- This plate carries a robot's 1.1 m lamp tower above its electronics bay.
- Datum: the tower's axis at the plate's top face; x left, y rearward.
- Below: six posts with M6 threads, at (±120, ±130) and (±84, -40).
- Above: a neck flange of 130 mm, with six M8 threads on a 110 mm circle, the first on the x axis, and an 88 mm spigot 3 mm deep, which centres it. Cables rise through its bore.
- Five cable clips hang underneath, each on one M4 screw, at (±20, 58), (10, -58) and (78, ±25).
- Load: a hand pushes the tower with 150 N, 938 mm above the plate, from any side.
- The covers leave 320 mm across and 400 mm lengthways.
- Indoor use, 150 a year.

The push arrives as a moment, 150 x 0.938 = 141 N m, and has to spread from a 130 mm flange to posts 260 mm apart. A flat plate does that, so I cut it by laser from 6 mm 6061-T6.

- Outline: 290 x 310 mm with 25 mm corners, 25 mm beyond the corner posts' centres.
- Two slots of 150 x 44 mm lie at y = ±112.
- Strength: lengthways the posts take 141/0.26 = 542 N at each end. At the slots' inner edge that makes 542 x 40 = 21.7 N m on the 140 mm of plate beside them, about 26 MPa. The neck flange's edge is loaded harder: 542 x 65 = 35.2 N m, which on the flange's own width of 130 mm makes about 45 MPa. 6061-T6 yields at about 240 MPa and has ample reserve.
- Centre: an 88.4 mm hole takes the spigot with 0.4 mm of play and leaves the cables' way open.
- Six 9 mm holes pass the neck's screws from below, and six of 6.6 mm those of the posts.
- The clips' M4 threads are cut straight into the 6 mm plate, so no nuts are needed above.

CAD program (FreeCAD, mm):

```python
"""Deck. Its underside lies at z = 0; the brief's datum, the top face, is at z = 6."""

import math

import FreeCAD as App
import Part
from FreeCAD import Vector

COLLAR_PLAY = 0.4
NECK_D = 88
NECK_PCD = 110
NECK_BOLTS = 6
DECK, DECK_T, DECK_R, DECK_WINDOW, DECK_WINDOW_Y = (290, 310), 6, 25, (150, 44), 112
CORNER_POST = (120, 130)
MIDDLE_POST = (84, -40)
THICK_CABLE, BUS_CABLE, FEED_CLIP, BUS_CLIP_Y, STOP_CLIP = 6, 4, (9, 58), -58, (78, 15)
CLEARANCE = {3: 3.4, 4: 4.5, 5: 5.5, 6: 6.6, 8: 9}
P_CLIP_REACH = 8
SIDES = (1, -1)  # left, right


def grid(across, along):
    return [Vector(x * across / 2, y * along / 2, 0) for y in (-1, 1) for x in SIDES]


def circle_of(count, diameter):
    angles = [2 * math.pi * k / count for k in range(count)]
    return [Vector(diameter / 2 * math.cos(a), diameter / 2 * math.sin(a), 0) for a in angles]


HERE = [Vector(0, 0, 0)]
POSTS = grid(2 * CORNER_POST[0], 2 * CORNER_POST[1]) + [Vector(s * MIDDLE_POST[0], MIDDLE_POST[1], 0) for s in SIDES]
FEED_REACH = THICK_CABLE / 2 + P_CLIP_REACH
BUS_REACH = BUS_CABLE / 2 + P_CLIP_REACH
DECK_THREADS = [Vector(s * (FEED_CLIP[0] + FEED_REACH), FEED_CLIP[1], 0) for s in SIDES]
DECK_THREADS += [Vector(BUS_REACH, BUS_CLIP_Y, 0)]
DECK_THREADS += [Vector(STOP_CLIP[0], s * (STOP_CLIP[1] + BUS_REACH), 0) for s in SIDES]


def cylinders(places, diameter):
    return [Part.makeCylinder(diameter / 2, DECK_T + 2, p + Vector(0, 0, -1)) for p in places]


def slot(length, width, y):
    r = width / 2
    x = length / 2 - r
    z = -1
    wire = Part.Wire([
        Part.LineSegment(Vector(-x, y - r, z), Vector(x, y - r, z)).toShape(),
        Part.Arc(Vector(x, y - r, z), Vector(x + r, y, z), Vector(x, y + r, z)).toShape(),
        Part.LineSegment(Vector(x, y + r, z), Vector(-x, y + r, z)).toShape(),
        Part.Arc(Vector(-x, y + r, z), Vector(-x - r, y, z), Vector(-x, y - r, z)).toShape(),
    ])
    return Part.Face(wire).extrude(Vector(0, 0, DECK_T + 2))


deck = Part.makeBox(DECK[0], DECK[1], DECK_T, Vector(-DECK[0] / 2, -DECK[1] / 2, 0))
deck = deck.makeFillet(DECK_R, [e for e in deck.Edges if e.BoundBox.ZLength > DECK_T / 2])

cuts = [slot(*DECK_WINDOW, y) for y in (DECK_WINDOW_Y, -DECK_WINDOW_Y)]
cuts += cylinders(HERE, NECK_D + COLLAR_PLAY)
cuts += cylinders(circle_of(NECK_BOLTS, NECK_PCD), CLEARANCE[8])
cuts += cylinders(DECK_THREADS, 4)
cuts += cylinders(POSTS, CLEARANCE[6])

result = deck.cut(cuts)
Part.show(result)
```
